We need 360,000 synthetic shuttlecock skirts a year, six to a kit. The skirt gives the shuttlecock its drag and takes racket hits at smashes of 50 m/s.

It is glued into a foam head. Measured from the head's flat base, which is 26 mm across over its 1.2 mm rounded edge and 23.6 mm on the flat, the head has a round socket 14.06 mm wide at its mouth, narrowing 1° a side, 9.1 mm deep. A 5 mm steel pin lies across the socket's end and must be shut in by the skirt. A loop of 0.8 mm line passes under the middle of the pin and reaches 0.8 mm back into the socket; it must not be crushed.

The open end should be 58 to 68 mm across, and the skirt at most 65 mm long behind the head. It may weigh 3.1 g at most, or the shuttlecock is too heavy. It should look and fly like a familiar nylon one.

PA6 bends under a racket and springs back, and it flows into thin ribs. At this volume the skirt has to leave the mould finished, so core and cavity shut on each other in the middle of the wall and form the openings without slides.

The skirt is 55 mm long and 65 mm across. Sixteen main ribs, 0.9 mm wide, carry it; they thicken from 0.7 mm at the rim to 1.5 mm at the neck, where a hit bends them most. Two finer ribs between each pair, with rings across them, make the mesh. A finer mesh would look closer to a match skirt but is harder to fill. The hem is scalloped. I estimate 3.0 g, which leaves little to spare, so first shots must be weighed.

A collar, 22.1 mm across, seats on the head. The hollow stem, 14 mm wide and 9 mm long, fills the socket and holds the pin in. A 4.5 mm hole in its end leaves room for the loop.

The model, in CadQuery:

```python
"""Skirt; drawn with Z from its rim to the head, whose flat base lies at Z = 55."""

from math import pi, radians, sin, sqrt, tan
import cadquery as cq

draft = 1
skirt_d, skirt_neck_d, skirt_l, collar_d = 65, 20, 55, 22.1
main_ribs, main_rib_w, main_rib_t = 16, 0.9, (0.7, 1.5)
fine_ribs, fine_rib_w, fine_rib_t = 2, 0.6, 0.65  # between two main ribs
mesh_pitch, mesh_rows, hem_h, hem_t, scallop = 4.5, 8, 3.4, 0.65, 2
rings = [(k * mesh_pitch, 0.6 if k % 4 else 0.7) for k in range(2, mesh_rows + 1)] + [(45.5, 1)]  # height, thickness
stem_d, stem_l, stem_wall, stem_hole_d = 14, 9, 0.9, 4.5


def slope(angle):
    return tan(radians(angle))


def skirt_r(z):
    """Radius of the middle of the skirt's wall."""
    return (skirt_d - main_rib_t[0]) / 2 - (skirt_d - main_rib_t[0] - skirt_neck_d) / 2 * z / skirt_l


def skirt_strip(z0, z1, t0, t1):
    return [(skirt_r(z0) - t0 / 2, z0), (skirt_r(z0) + t0 / 2, z0), (skirt_r(z1) + t1 / 2, z1), (skirt_r(z1) - t1 / 2, z1)]


def around(body, start=0):
    """One copy of the body for each main rib, turned about Z."""
    shape = body.val()
    return cq.Workplane("XY").polarArray(0, start, 360, main_ribs).eachpoint(lambda loc: shape.moved(loc))


def scallops():
    """The arches that are cut out of the hem between the main ribs."""
    half = skirt_r(0) * sin(pi / main_ribs) - main_rib_w
    radius = (half**2 + scallop**2) / (2 * scallop)
    foot = sqrt(radius**2 - (radius - scallop - 0.1) ** 2)
    arch = (
        cq.Workplane("YZ", origin=(skirt_r(0) - 2.5, 0, 0))
        .moveTo(-foot, -0.1)
        .threePointArc((0, scallop), (foot, -0.1))
        .close()
        .extrude(4)
    )
    return around(arch, 180 / main_ribs)


main_rib = (
    cq.Workplane("XZ", origin=(0, main_rib_w / 2, 0))
    .polyline(skirt_strip(0, skirt_l - 0.5, *main_rib_t))
    .close()
    .extrude(main_rib_w)
)
fine_rib = (
    cq.Workplane("XZ", origin=(0, fine_rib_w / 2, 0))
    .polyline(skirt_strip(hem_h - 0.5, mesh_rows * mesh_pitch, fine_rib_t, fine_rib_t))
    .close()
    .extrude(fine_rib_w)
)
skirt = (
    cq.Workplane("XZ")
    .polyline(skirt_strip(0, hem_h, hem_t, hem_t))
    .close()
    .revolve(360, (0, 0, 0), (0, 1, 0))
    .cut(scallops())
)

# Rings, and the collar with the stem that plugs into the head
for z, t in rings:
    skirt = skirt.union(cq.Workplane("XZ").moveTo(skirt_r(z), z).rect(t, t + 0.1).revolve(360, (0, 0, 0), (0, 1, 0)))
stem_r, lean, top = stem_d / 2, stem_l * slope(draft), skirt_l + stem_l
stem = (
    cq.Workplane("XZ")
    .polyline([
        (stem_r - stem_wall, skirt_l - 1), (collar_d / 2, skirt_l - 1), (collar_d / 2, skirt_l), (stem_r, skirt_l),
        (stem_r - lean, top - 0.5), (stem_r - lean - 0.5, top), (stem_hole_d / 2, top), (stem_hole_d / 2, top - 1.1),
        (stem_r - stem_wall - lean, top - 1.1),
    ])
    .close()
    .revolve(360, (0, 0, 0), (0, 1, 0))
)
skirt = skirt.union(stem).union(around(main_rib))
step = 360 / main_ribs / (fine_ribs + 1)
for k in range(fine_ribs):
    skirt = skirt.union(around(fine_rib, step * (k + 1)))

result = skirt
```
